Please design the spring that throws an isolator's drive arm over dead centre, ahead of the hand. One per switch, 4,000 a year.

Radii are from the arm's axis, heights from the arm's front face, in mm. The spring pushes between two holes:

- in the arm: 3.2 in diameter, radius 22, entered from behind at height 7.8, 8 deep;
- in the housing: 3.4 in diameter, radius 34, entered from the front at height 12.5.

The arm swings 34° to each side of the line through the fixed hole. The holes are therefore 20 apart at both ends and 12 at dead centre.

The room ends at the cap, at height 23.2, and at walls 38 from the axis, to the right and above. The arm's hub is 15 in diameter.

At both ends the spring must still press the arm onto its stop. Contact drag is an estimated 22 N at radius 34 if the grease is lost. The handle may need 5 N m at most.

At dead centre only 12 mm remains between the holes, too little for a compression spring with 8 mm of stroke. A torsion spring fits, because its coil floats beside that line. It is bent from spring steel wire in one piece.

The wire is 3 mm thick, the coil 18 mm in mean diameter with about 5.5 turns. Free, its legs stand 16° wider than fitted, so it holds the arm on either stop. Dead centre winds it by 34° more. On a fixed axis the coil's mean moment would then be 206,000 × 3⁴ × 0.87 / (64 × 18 × 5.5), about 2,300 N mm. But the coil floats and also gives sideways. With a radius of 9 mm, and its axis 14.6 mm from the line of the push, it gives only 14.6² / (14.6² + 9²/2) = 84% of that. The arm's torque peaks near 100 N × 16.7 mm = 1.7 N m, which leaves room for friction below 5 N m.

The mean bending stress is about 730 MPa. On the side of the coil away from the hooks the push has a lever of 23.6 mm instead of 14.6, which makes about 1,180 MPa. A torsion spring should use at most 70% of its wire's strength. The wire is therefore of the strongest patented grade, EN 10270-1 DH, which has about 1,840 MPa at this thickness and so allows about 1,290 MPa. With 4.5 turns and 20° of preload the stress would be about 1,550 MPa, some 20% too much, and the spring would set.

On the stops the coil's axis is 12.2 mm from the line of the push, which leaves 79% of 60 N. So 47 N × 20.9 mm = 0.98 N m remains, against 22 N × 34 mm = 0.75 N m of drag. The coil stays 1.1 mm below the cap. Its front leg lies high above the housing's hole, so the hook there is 3.2 mm longer than the arm's and also goes 6 mm deep. Set and life are still to be tested.

A pitch of 3.2 mm keeps the turns from rubbing. Both hooks point toward the coil's middle plane, so the push doesn't cock them in their holes.

The part in FreeCAD (millimetres):

```python
"""Snap spring, drawn as fitted with the arm on a stop; free, its legs stand 16 degrees wider.
The origin is the mouth of the arm's hole, and Z runs to the front.
The coil floats between its hooks: the arm's at the origin, the housing's along +Y.
Both point to the coil's middle plane, so that they don't cock in their holes. Dead centre winds it by 34 degrees."""

import FreeCAD as App
import Part
from FreeCAD import Vector
from math import asin, atan2, cos, degrees, hypot, radians, sin, sqrt

PLAY = 22
SPINDLE_Y = -7
EYE_R = 22
EYE_ANGLE = -70
THROW = 90 - PLAY
WIRE, COIL_R, COIL_PITCH, LEG, HOOK_R, HOOK_L, ANCHOR_R = 3, 9, 3.2, 13, 4.8, 6, 34  # snap spring
TURNS = 5.5
Z = Vector(0, 0, 1)
ARM_EYE, ANCHOR = [App.Rotation(Z, EYE_ANGLE + a).multVec(Vector(0, r, 0)) + Vector(0, SPINDLE_Y, 0) for r, a in ((EYE_R, THROW / 2), (ANCHOR_R, 0))]
CHORD = ANCHOR - ARM_EYE
SPLAY = degrees(asin(CHORD.Length / 2 / hypot(LEG, COIL_R)) - atan2(COIL_R, LEG))
WRAP = TURNS * 360 - 2 * SPLAY
COIL_H = COIL_PITCH * WRAP / 360
FAR_HOOK_L = HOOK_L + COIL_H - 2 * HOOK_R - 4.7  # the housing's hole opens 4.7 in front of the arm's


def polar(r, angle):
    return Vector(r * cos(radians(angle)), r * sin(radians(angle)), 0)


def spline(start, end, start_tangent, end_tangent):
    curve = Part.BSplineCurve()
    curve.interpolate(Points=[start, end], InitialTangent=start_tangent, FinalTangent=end_tangent)
    return curve.toShape()


out, home = polar(1, 180 - SPLAY), polar(1, SPLAY)
knee, far_knee = Vector(0, 0, -HOOK_R), Vector(0, CHORD.Length, COIL_H - HOOK_R)
helix = Part.makeHelix(COIL_PITCH, COIL_H, COIL_R, 0, True)
helix.Placement = App.Placement(knee + out * LEG + polar(COIL_R, 90 - SPLAY), App.Rotation(Z, -90 - SPLAY))
coil = helix.Edges[0]
first, last = coil.ParameterRange
steps = [first + (last - first) * k / 11 for k in range(11)] + [last]

bend = HOOK_R * (1 - sqrt(0.5))  # from the knee to the middle of the hook's arc, along each leg
hook_end = knee + out * HOOK_R
far_hook_start = far_knee - home * HOOK_R
far_hook_end = far_knee - Z * HOOK_R

path = [
    Part.LineSegment(Vector(0, 0, HOOK_L), Vector(0, 0, 0)).toShape(),
    Part.Arc(Vector(0, 0, 0), knee + (out + Z) * bend, hook_end).toShape(),
    spline(hook_end, coil.valueAt(first), out, coil.tangentAt(first)),
]
path += [coil.Curve.toShape(a, b) for a, b in zip(steps, steps[1:])]
path += [
    spline(coil.valueAt(last), far_hook_start, coil.tangentAt(last), home),
    Part.Arc(far_hook_start, far_knee - (home + Z) * bend, far_hook_end).toShape(),
    Part.LineSegment(far_hook_end, far_hook_end - Z * FAR_HOOK_L).toShape(),
]
profile = Part.Wire(Part.Circle(Vector(0, 0, HOOK_L), Z, WIRE / 2).toShape())

result = Part.Wire(path).makePipeShell([profile], True, False)
Part.show(result)
```
